A front handwheel has to drive a worm wheel at 40:1 for the fine feed of a slide. The wheel has 40 teeth of module 1.5, is 14 mm wide and right-handed, and its axis passes 48 mm from the worm's.

All lengths run along the worm's axis from the point nearest the wheel's axis. A bronze bearing with a 20 mm bore lies from 26 to 146 mm, on one side only, and takes thrust on both its ends. The worm enters through a 42 mm hole. Beyond the bearing sits the aluminium handwheel: bore 18, hub 48 long, a 6 x 6 x 20 key, held by a washer and an M10 screw. A clutch behind the wheel slips at 10 Nm. Grease and hand speed only. We build 120 machines a year with one each.

The ratio asks for one start, and the centre distance fixes the pitch diameter: 2 x 48 - 60 = 36 mm. Over the threads that makes 39 mm, which passes the 42 mm hole. I turn worm and shaft from one bar of C45 and mill the keyway. The thread is 36 mm long, ample for the wheel in mesh.

When the clutch slips, the worm takes 10 / 0.03 = 333 N of thrust. With the bearing on one side only, this and the tooth pressure bend the 20 mm shank by about 9 Nm at the bearing's edge, or 12 MPa. A second bearing isn't needed.

A 30 mm shoulder bears on the inner end of the bearing. The shank runs with 0.05 mm of play and ends at 146.15 mm, so the handwheel leaves 0.15 mm of end float. The 18 mm seat is 46 mm long, 2 mm short of the hub, so the washer clamps the wheel and not the shaft. Inside its 0.5 mm chamfer, and less the hub's keyway, the shank's end leaves the aluminium hub a ring of only 25 mm² to sit on. The usual 45 Nm on the M10 screw would press it with about 900 MPa, crush the hub and use up the float. So the screw gets 5 Nm, which makes 100 MPa, and thread-locking compound.

The model, in CadQuery:

```python
"""Worm."""

import math
import cadquery as cq

PITCH = {4: 0.7, 5: 0.8, 6: 1, 8: 1.25, 10: 1.5, 12: 1.75, 16: 2, 24: 3}  # ISO coarse threads
RUN = 0.05
SLIP = 0.03
END_FLOAT = 0.15
WORM_SHANK = 20
MODULE = 1.5
WORM_PD = 36
WORM_LEAD = math.pi * MODULE
WORM_BEARING_Z = (26, 136, 146)
WORM_END = 18
HANDWHEEL_L = 48


def tap_drill(d, pitch):
    return round(d - pitch + 0.01, 1) if d < 15 else round(2 * (d - pitch)) / 2


def tapped(body, d, depth):
    """Blind threads, with the tap drill's hole under them."""
    pitch = PITCH[d]
    return body.faces(">Z").workplane().cboreHole(tap_drill(d, pitch), d, depth, depth + 2.5 * pitch)


def keyseat(body, d, width, depth, zs):
    """DIN 6885 A, on the +x side of a shaft."""
    seat = (
        cq.Workplane("YZ")
        .workplane(offset=d / 2 - depth)
        .center(0, sum(zs) / 2)
        .slot2D(zs[1] - zs[0], width, 90)
        .extrude(depth)
    )
    return body.cut(seat)


WORM_KEY = (WORM_BEARING_Z[2] + 4, WORM_BEARING_Z[2] + 24)
WORM_L = 36


def worm_blank(edge=0.5):
    seat = WORM_BEARING_Z[2] + END_FLOAT
    blank = (
        cq.Workplane("XY")
        .workplane(offset=-WORM_L / 2)
        .circle(WORM_PD / 2 + MODULE)
        .extrude(WORM_L)
        .edges("%CIRCLE")
        .chamfer(edge)
        .faces(">Z")
        .workplane()
        .circle(30 / 2)
        .extrude(WORM_BEARING_Z[0] - WORM_L / 2)
        .faces(">Z")
        .edges()
        .chamfer(edge)
        .faces(">Z")
        .workplane()
        .circle((WORM_SHANK - RUN) / 2)
        .extrude(seat - WORM_BEARING_Z[0])
        .faces(">Z")
        .edges()
        .chamfer(edge)
        .faces(">Z")
        .workplane()
        .circle((WORM_END - SLIP) / 2)
        .extrude(HANDWHEEL_L - 2)
        .faces(">Z")
        .edges()
        .chamfer(edge)
    )
    blank = tapped(blank, 10, 19)
    return keyseat(blank, WORM_END, 6, 3.5, WORM_KEY)


flank, start = math.tan(math.radians(20)), -5.25 * WORM_LEAD
widths = [(WORM_PD / 2 + h, WORM_LEAD / 4 + h * flank) for h in (-1.25 * MODULE, 1.2 * MODULE)]
groove = [(r, start + s * w) for s, rows in ((-1, widths), (1, widths[::-1])) for r, w in rows]
helix = cq.Wire.makeHelix(WORM_LEAD, WORM_LEAD, WORM_PD / 2, cq.Vector(0, 0, start))
turn = cq.Workplane("XZ").polyline(groove).close().sweep(helix, isFrenet=True)

worm = worm_blank()
for k in range(10):
    worm = worm.cut(turn.translate((0, 0, k * WORM_LEAD)))

result = worm
```
